Where a cable bundle rises out of a robot's turntable, a small clip plate must be held upright next to it, and this piece carries that plate on the flat deck. Measured from the turning axis, the cable opening in the deck is 110 mm across and must stay clear; the clip plate's back lies 68 mm behind the axis, and its four M4 screws form a 14 × 16 mm pattern centred 78 mm above the deck and 4 mm to one side. Allow for a tug of 100 N on the cables at the clip, 132 mm up. The yearly need is 200.

An angle bracket from 4 mm DC01 sheet needs one laser cut and one bend, which suits 200 a year without any tooling. It is 126 mm wide and 92 mm high, with a 34 mm foot that points toward the axis, under the clip plate.

That foot would cover part of the cable opening, so an arc of 112 mm diameter round the axis is cut out of it. Two M6 screws hold it at the outer corners, 106 mm apart, where the arc leaves full metal.

The foot at the screw line is the weakest place. About 62 mm of width remain there, so the tug gives 100 × 132 / (62 × 4² / 6) = 80 MPa, which the sheet bears. The four M4 threads are tapped straight into the 4 mm upright, so no nuts are needed behind it. Powder coat finishes it, with the threads masked.

CAD program (FreeCAD, mm):

```python
"""Harness stand. Its origin lies on the deck at the outer corner of the bend, 72 mm behind the turning axis; the foot points to -y, toward that axis."""

import math
import FreeCAD as App
import Part
from FreeCAD import Vector

CLEARANCE = {4: 4.5, 6: 6.6}  # ISO 273
CORNERS = [(1, 1), (-1, 1), (-1, -1), (1, -1)]

SHEET, BEND_R = 4, 4
STAND_AT = Vector(0, 72, 0)  # outer corner of the bend
STAND, STAND_FOOT, STAND_NOTCH = (126, 92), 34, 112
STAND_SCREWS = [(u, -22) for u in (-53, 53)]  # M6
STAND_PLATE_SCREWS = [(-4 + 7 * a, 62 + 16 + 8 * b) for a, b in CORNERS]  # M4


def bent(width, high, foot):
    outer = BEND_R + SHEET

    def at(y, z):
        return Vector(-width / 2, y, z)

    def bend(radius):
        """The middle of an arc about the centre of the bend."""
        reach = radius * math.sqrt(0.5)
        return at(-outer + reach, outer - reach)

    edges = [
        Part.LineSegment(at(-foot, 0), at(-outer, 0)),
        Part.Arc(at(-outer, 0), bend(outer), at(0, outer)),
        Part.LineSegment(at(0, outer), at(0, high)),
        Part.LineSegment(at(0, high), at(-SHEET, high)),
        Part.LineSegment(at(-SHEET, high), at(-SHEET, outer)),
        Part.Arc(at(-SHEET, outer), bend(BEND_R), at(-outer, SHEET)),
        Part.LineSegment(at(-outer, SHEET), at(-foot, SHEET)),
        Part.LineSegment(at(-foot, SHEET), at(-foot, 0)),
    ]
    profile = Part.Face(Part.Wire([e.toShape() for e in edges]))
    return profile.extrude(Vector(width, 0, 0))


stand = bent(*STAND, STAND_FOOT)

notch = Part.makeCylinder(STAND_NOTCH / 2, SHEET + 2, Vector(0, -STAND_AT.y, -1))
screw_holes = [Part.makeCylinder(CLEARANCE[6] / 2, SHEET + 2, Vector(x, y, -1)) for x, y in STAND_SCREWS]
# threads are cut at their full diameter
plate_holes = [
    Part.makeCylinder(4 / 2, SHEET + 2, Vector(x, -SHEET - 1, z), Vector(0, 1, 0))
    for x, z in STAND_PLATE_SCREWS
]

result = stand.cut([notch] + screw_holes + plate_holes)
Part.show(result)
```
